Inner end of a drone's right wing, 100 a year. Axes in mm: x outboard from the centreline, y forward, z up from the wing's chord plane.

- Body side: x 61. Wing section there: chord 291, 14% thick, 3% camber at 40% of the chord, nose at y 97; the body's seat for the wing stands 0.3 outside it.
- Carbon spar 30 × 20, axis y 5, z 6, passes through and takes the bending.
- Steel pin, 5 diameter, y −90, z 6, reaches 12 into your part.
- Plug 26 × 10 × 12 at y −130, z 3.5. Its leads go outboard in a channel under the wing, 34 wide, down to z −13. One lead enters the spar from behind at x 88 through a 9 mm hole.
- Outer wing skin, 1.2 thick, starts at x 120. Wing section there: chord 287, nose at y 95; 0.3 of the skin stands outside it.
- Packed, a sliding section's sleeve, which runs on the spar and reaches from y −33.6 to 21.6 and z −5.6 to 17.6, must stop at x 100. Its rib then stands at x 150, with a 10 × 3 magnet at y −55, z 6 to be met by another.

Twist 15.8 N·m; hand push 100 N.

If the pin alone reacts the twist, it sees 15.8 / 0.095 = 166 N, or 2.8 MPa over its 5 × 12 mm. PA12 bears that, and sintering builds the sockets and webs inside a closed aerofoil, and the lead channel under it, in one piece.

A 2.5 mm rib faces the body, and the skin is 1.2 mm like its neighbour's. The pin's 10 mm boss is tied to both skins by a 2 mm web. The spar is glued into a 39 mm socket with 1.5 mm walls, held by two 1.2 mm shear webs. The socket ends at x 100, so its end face is the stop for the sliding sleeve. Beyond it, the outer rib is opened to let that sleeve through.

A 13 mm post carries the magnet out to x 150. The plug has its own pocket, and an opening outboard of it drops the leads into the channel. A 10 mm lap takes the outer skin.

The part in CadQuery (millimetres):

```python
"""Root fitting right."""

import math
import cadquery as cq

BOND = 0.1  # glue line
ROOT_X = 61
WING_LE, WING_SWEEP = 99, 0.035
WING_CHORD, WING_TAPER = 296, 0.079
WING_THICK, WING_CAMBER = 0.14, 0.03  # aerofoil
EDGE = 1.3  # trailing edges
SKIN = 0.9
ROOT_SKIN = 1.2
ROOT_IN = SKIN - ROOT_SKIN
RIB, ROOT_RIB = 1.5, 2.5
ROOT_SHELL = (120, 499)
MID_CARRIER = (410, 460)  # the middle sliding section's inner end, with the wing pulled out
MID_SLEEVE = (360, MID_CARRIER[1])
SLEEVE_WALL = 1.6
LAP = 10
INNER_TRAVEL = 260
SPAR_Z, ROOT_SPAR_Y, MID_SPAR_Y = 6, 5, -22  # the middle section's own spar lies behind the root spar, in the same sleeve
SPAR_H = 20
SPAR_R = 2
SPAR_LEAD_IN = 0.4
ROOT_SPAR_W = 30
MID_SPAR_W = 20
MAGNET_D, MAGNET_T, MAGNET_Y = 10, 3, -55  # a pair at each inner stop keeps the packed wing shut with 15 N
PIN_D = 5
DOWEL_Y = -90
DOWEL_L = 24
LEAD_X = 88
LEAD_HOLE = 9
DUCT_Y, DUCT_Z, DUCT_X, DUCT_HALF, DUCT_DEEP = -130, -4, (84, 340), 17, 9  # covered channel for lift power
PLUG_W = 26
PLUG_H = 10
PLUG_L = 12
ROOT_PLUG_Z = 3.5


def rod(d, start, length):
    """A cylinder along x."""
    return cq.Workplane("YZ", origin=start).circle(d / 2).extrude(length)


def block(xs, ys, zs):
    size = (xs[1] - xs[0], ys[1] - ys[0], zs[1] - zs[0])
    return cq.Workplane("XY").box(*size, centered=False).translate((xs[0], ys[0], zs[0]))


def foil_point(u, chord, thick, camber, inset=0):
    """A point of a four-digit aerofoil, inset from its surface; u runs from -1 under the tail over 0 at the nose to 1 above the tail."""
    def point(u):
        f = u * u
        half = 5 * thick * (0.2969 * abs(u) - 0.126 * f - 0.3516 * f ** 2 + 0.2843 * f ** 3 - 0.1015 * f ** 4)
        return -chord * f, chord * (camber * f * (1 - f) * (5.5 - 3.3 * f) + (half if u > 0 else -half))
    (y0, z0), (y1, z1) = point(u - 1e-5), point(u + 1e-5)
    run = math.hypot(y1 - y0, z1 - z0)
    y, z = point(u)
    return y - (z1 - z0) / run * inset, z + (y1 - y0) / run * inset


def foil(chord, thick, camber, inset=0, edge=EDGE):
    """The points of the aerofoil, nose at the origin, cut off where it has thinned to edge."""
    low, high = 0.55, 1.1
    for _ in range(24):
        end = (low + high) / 2
        depth = foil_point(end, chord, thick, camber, inset)[1] - foil_point(-end, chord, thick, camber, inset)[1]
        low, high = (end, high) if depth > edge else (low, end)
    return [foil_point(end * k / 12, chord, thick, camber, inset) for k in range(-12, 13)]


def wing_section(x, inset):
    points = foil(WING_CHORD - WING_TAPER * abs(x), WING_THICK, WING_CAMBER, inset)
    return (
        cq.Workplane("YZ", origin=(x, WING_LE - WING_SWEEP * abs(x), 0))
        .spline(points, parameters=[float(k) for k in range(len(points))])
        .close()
        .val()
    )


def wing(x0, x1, inset, lead=0):
    """A length of the wing, inset from the aerofoil; lead chamfers its outer end."""
    ends = [(x1 - 2 * lead, inset), (x1, inset + lead)] if lead else [(x1, inset)]
    sections = [wing_section(*row) for row in ((x0, inset), *ends)]
    return cq.Workplane(obj=cq.Solid.makeLoft(sections, True))


def duct(x0, x1, inset):
    return (
        cq.Workplane("YZ", origin=(x0, DUCT_Y, DUCT_Z))
        .ellipse(DUCT_HALF - 1.2 * inset, DUCT_DEEP - inset)
        .extrude(x1 - x0)
    )


def plug_room(xs, z, grow):
    return block(xs, (DUCT_Y - PLUG_W / 2 - grow, DUCT_Y + PLUG_W / 2 + grow), (z - PLUG_H / 2 - grow, z + PLUG_H / 2 + grow))


def spar_section(wide, grow):
    return cq.Sketch().rect(wide + 2 * grow, SPAR_H + 2 * grow).vertices().fillet(max(SPAR_R + grow, 0.5))


def spar_room(xs, y, wide, grow):
    return (
        cq.Workplane("YZ", origin=(xs[0], y, SPAR_Z))
        .placeSketch(spar_section(wide, grow))
        .extrude(xs[1] - xs[0])
    )


def twin_sleeve(xs, grow):
    """The outline round both spars, where they lap."""
    front, rear = ROOT_SPAR_Y + ROOT_SPAR_W / 2, MID_SPAR_Y - MID_SPAR_W / 2
    return spar_room(xs, (front + rear) / 2, front - rear, grow)


def spar_mouth(plane, wide, grow):
    """A lead-in of 30 degrees for a spar that enters along the plane's normal."""
    step = 2 * SPAR_LEAD_IN
    outer = spar_section(wide, grow + SPAR_LEAD_IN)
    inner = spar_section(wide, grow + SPAR_LEAD_IN - step)
    return (
        cq.Workplane(plane)
        .placeSketch(outer, inner.moved(cq.Location(cq.Vector(0, 0, step * math.sqrt(3)))))
        .loft(ruled=True)
    )


seam, end, stop = ROOT_SHELL[0], ROOT_SHELL[0] + LAP, MID_SLEEVE[0] - INNER_TRAVEL
post = (MID_CARRIER[0] - INNER_TRAVEL, MAGNET_Y, SPAR_Z)

hollow = (
    wing(ROOT_X + ROOT_RIB, seam - 2, SKIN)
    .union(wing(seam - 3, end - RIB, 2 * SKIN + BOND))
    .cut(rod(10, (ROOT_X, DOWEL_Y, SPAR_Z), DOWEL_L / 2 + 2))
    .cut(block((ROOT_X, ROOT_X + DOWEL_L / 2), (DOWEL_Y - 1, DOWEL_Y + 1), (-20, 30)))  # web at the incidence pin
    .cut(block((ROOT_X, ROOT_X + PLUG_L), (DUCT_Y - PLUG_W / 2 - RIB, DUCT_Y + PLUG_W / 2 + RIB), (-20, 30)))
    .cut(spar_room((ROOT_X, stop), ROOT_SPAR_Y, ROOT_SPAR_W, SLEEVE_WALL))  # spar socket; its end stops the middle section
)
for y in (ROOT_SPAR_Y - 12, ROOT_SPAR_Y + 12):
    hollow = hollow.cut(block((ROOT_X, stop), (y - 0.6, y + 0.6), (-20, 30)))  # shear webs

channel = duct(DUCT_X[0] + 1, seam + 0.5, SKIN).cut(wing(ROOT_X, end, ROOT_IN))

fitting = (
    wing(ROOT_X, seam, ROOT_IN)
    .union(wing(seam - 1, end, SKIN + BOND, lead=0.5))  # lap for the shell
    .union(duct(DUCT_X[0], seam, 0))
    .cut(hollow)
    .cut(channel)
    .cut(block((DUCT_X[0] + 4, seam - 6), (DUCT_Y - 11, DUCT_Y + 11), (DUCT_Z - 3, 0)))  # the leads drop into the channel
    .union(rod(MAGNET_D + 3, post, -(post[0] - end + RIB)))
    .cut(rod(MAGNET_D + 2 * BOND, post, -(MAGNET_T + BOND)))
)
for y, d in [(48, 22), (MAGNET_Y, MAGNET_D)]:
    fitting = fitting.cut(rod(d, (ROOT_X, y, SPAR_Z), post[0] - MAGNET_T - RIB - ROOT_X))

mouth = cq.Plane(origin=(stop, ROOT_SPAR_Y, SPAR_Z), xDir=(0, 1, 0), normal=(-1, 0, 0))
lead_hole = cq.Workplane("XZ", origin=(LEAD_X, ROOT_SPAR_Y, SPAR_Z)).circle(LEAD_HOLE / 2).extrude(ROOT_SPAR_W)
fitting = (
    fitting
    .cut(spar_room((ROOT_X, stop), ROOT_SPAR_Y, ROOT_SPAR_W, BOND))
    .cut(spar_mouth(mouth, ROOT_SPAR_W, BOND))
    .cut(twin_sleeve((stop + 1, end), SLEEVE_WALL + 0.6))  # the packed middle section's sleeve passes the outer rib
    .cut(lead_hole)
    .cut(rod(PIN_D + 2 * BOND, (ROOT_X, DOWEL_Y, SPAR_Z), DOWEL_L / 2))
    .cut(plug_room((ROOT_X, ROOT_X + PLUG_L + 0.5), ROOT_PLUG_Z, BOND))
)

result = fitting
```
